Please design the rear floor of a bench instrument, with the wall for its sockets. Datum: mid-width, mid-depth, bench level; y rearward.

- **Level:** top face at z = 6. A separate front floor begins at y = -90; the back is at y = 209.
- **Drive chassis, 4 kg:** M4 posts at x = -132 and 137, y = -74 and 72. Its belts and pulleys, from x = -110 to 115 and y = -53 to 66, need access from below.
- **Bulkhead, 6 kg:** M4 at x = -125, -55, 45, 125, y = 135.
- **Housing:** M4 at x = ±172, y = -75 and 35. It may sit 2 mm off. Its rear edges stand at x = ±180.
- **Sockets at the back (x, z):** C14 inlet, cut-out 47.5 × 27.5, at (-40, 38); USB B, 13 × 12, at (30, 28), with M3 ears 29 apart.
- **Rear cover:** M4 at x = -140, 0, 140, z = 76.
- **Two drain hoses, 5 mm:** x = ±150, y = 105.5.

Leaks must run out, and the metal must be earthed. We build 300 a year.

Floor and socket wall are one laser-cut sheet of 1.5 mm 304 with a single bend, so one earth stud serves both faces.

- The floor is 370 mm wide and laps under the housing. The upstand is only 354 mm wide, which leaves 3 mm to the housing's rear edge on each side, more than the 2 mm it may stray.
- Housing screws pass through four round 8.5 mm holes, with 12 mm washers under the screw heads. In these an M4 screw has 2.25 mm of play every way, more than the 2 mm that the housing may stray. Slots of 8.5 × 7 mm would leave it only 1.5 mm fore and aft, 0.5 mm short.
- A 244 × 162 mm opening gives access to the belts. Four M3 clinch-nut holes around it hold a cover.
- The upstand reaches z = 85, above the sockets and the cover's screws at 76.
- Four 6 mm weep holes near the rear let leaks out. Two 8 mm holes take grommets for the drain hoses.

The part in build123d (millimetres):

```python
"""Tray. The floor, with an upstand for the sockets"""

import math
from build123d import *

DEPTH = 418
REAR = DEPTH / 2
SHEET = 1.5
BOTTOM = 6
REAR_R = 7
SEAM = 180
WINDOW_R = 10
INNER_HALF, WELD_ROOM = 179.5, 3  # the welded housing strays by up to 2; it is lowered over bulkhead, pans and tray with this much room
FLOOR_HALF = 185
UPSTAND_HALF = SEAM - WELD_ROOM
HOUSING_HOLE = 8.5  # round, so that an M4 screw has 2.25 of play every way; a 12 mm washer bridges it
TRAY_Z = BOTTOM - SHEET
TRAY_FRONT = -90
UPSTAND = 85
FRONT_SCREWS = [(-97, -195), (97, -195)]
SILL_SCREWS = [(172, -120), (172, -75), (172, 35)]  # each side
HATCH_OPENING = (-122, -58, 122, 104)
HATCH_SCREWS = [(x, y) for x in (-80, 80) for y in (-66, 111)]
UPSTAND_SCREWS = [(x, 76) for x in (-140, 0, 140)]
INLET_AT, INLET_CUT = (-40, 38), (47.5, 27.5)  # IEC 60320 C14 inlet
USB_AT, USB_CUT, USB_EARS = (30, 28), (13, 12), 29  # USB type B socket
EARTH_AT = (-8, 172)
WEEP_HOLES, WEEP_D = [(side * x, y) for side in (-1, 1) for x, y in ((165, 155), (100, 185))], 6  # a leak in a wet cell runs out onto the bench
CLEAR = {2.5: 2.9, 3: 3.4, 4: 4.5}  # clearance holes
CLINCH_HOLE = 5.4
SMALL_CLINCH_HOLE = 4.2
STUD_HOLE = 4


def polar(radius, angle, centre=(0, 0)):
    return centre[0] + radius * math.cos(math.radians(angle)), centre[1] + radius * math.sin(math.radians(angle))


POSTS = [(x, y) for x in (-132, 137) for y in (-74, 72)]
BULKHEAD_SCREWS = [(x, 135) for x in (-125, -55, 45, 125)]  # x and y
DRAIN_GROMMET = (8, 5)
PAN_W = 122
PANS, PAN_DRAIN_Y, PAN_OUTLET_X = [side * (INNER_HALF - PAN_W / 2) for side in (1, -1)], 105.5, 150


def outline(points, plane=Plane.XY, bevel=False):
    """A sketch through (a, b) corners; a third number rounds that corner, or bevels it."""
    with BuildSketch(plane) as sketch:
        with BuildLine():
            Polyline(*[p[:2] for p in points], close=True)
        make_face()
        for a, b, size in (p for p in points if len(p) > 2 and p[2]):
            (chamfer if bevel else fillet)(sketch.vertices().sort_by_distance((a, b, 0))[0], size)
    return sketch.sketch


def window(box, radius, plane=Plane.XY):
    a0, b0, a1, b1 = box
    return outline([(a0, b0, radius), (a1, b0, radius), (a1, b1, radius), (a0, b1, radius)], plane)


def shifted(path, gap, closed=False):
    """The path (a, b, radius) moved to its right by gap, its radii following."""
    moved = []
    for k, p in enumerate(path):
        ways = [(Vector(*path[(i + 1) % len(path)][:2]) - Vector(*path[i][:2])).normalized() for i in (k - 1, k) if closed or 0 <= i < len(path) - 1]
        first, last = (Vector(w.Y, -w.X) for w in (ways[0], ways[-1]))
        at = Vector(*p[:2]) + (first + last) * (gap / (1 + first.dot(last)))
        moved.append((at.X, at.Y, p[2] + math.copysign(1, ways[0].cross(ways[-1]).Z) * gap if len(p) > 2 else 0))
    return moved


def folded(path, thickness, plane):
    """The section of a bent sheet: one face follows the path (a, b, radius), and the metal lies to its right."""
    return outline([*path, *shifted(path, thickness)[::-1]], plane)


def facing(y):
    """The upright plane at y, with x and z as its coordinates; it faces the user."""
    return Plane.XZ.offset(-y)


def holes(plane, depth, *groups):
    """Round holes into the face on that plane; each group is (diameter, places)."""
    with BuildPart() as drills:
        with BuildSketch(plane):
            for diameter, places in groups:
                with Locations(*[p[:2] for p in places]):
                    Circle(diameter / 2)
        extrude(amount=-depth)
    return drills.part


def pair(span, angle, centre=(0, 0)):
    return [polar(way * span / 2, angle, centre) for way in (-1, 1)]


PAN_OUTLETS = [(math.copysign(PAN_OUTLET_X, pan), PAN_DRAIN_Y) for pan in PANS]
FLOOR_SCREWS = FRONT_SCREWS + [(side * x, y) for side in (-1, 1) for x, y in SILL_SCREWS]

with BuildPart() as tray:
    extrude(folded([(REAR, UPSTAND), (REAR, TRAY_Z, 2 * SHEET), (TRAY_FRONT, TRAY_Z)], SHEET, Plane.YZ), amount=UPSTAND_HALF, both=True)
    extrude(window((-FLOOR_HALF, TRAY_FRONT, FLOOR_HALF, REAR - REAR_R), 2, Plane.XY.offset(TRAY_Z)), amount=SHEET, dir=(0, 0, 1))
    add(holes(Plane.XY.offset(BOTTOM), SHEET, (HOUSING_HOLE, [at for at in FLOOR_SCREWS if at[1] > TRAY_FRONT])), mode=Mode.SUBTRACT)
    extrude(window(HATCH_OPENING, WINDOW_R, Plane.XY.offset(TRAY_Z)), amount=SHEET, both=True, mode=Mode.SUBTRACT)
    add(holes(Plane.XY.offset(BOTTOM), SHEET, (CLEAR[4], POSTS + BULKHEAD_SCREWS), (SMALL_CLINCH_HOLE, HATCH_SCREWS), (STUD_HOLE, [EARTH_AT]),
              (WEEP_D, WEEP_HOLES), (DRAIN_GROMMET[0], PAN_OUTLETS)), mode=Mode.SUBTRACT)
    add(holes(facing(REAR - SHEET), SHEET, (CLINCH_HOLE, UPSTAND_SCREWS), (CLEAR[3], pair(USB_EARS, 0, USB_AT))), mode=Mode.SUBTRACT)
    with BuildSketch(facing(REAR)):
        for at, cut in ((INLET_AT, INLET_CUT), (USB_AT, USB_CUT)):
            with Locations(at):
                RectangleRounded(*cut, 1)
    extrude(amount=SHEET, mode=Mode.SUBTRACT)

result = tray.part
```
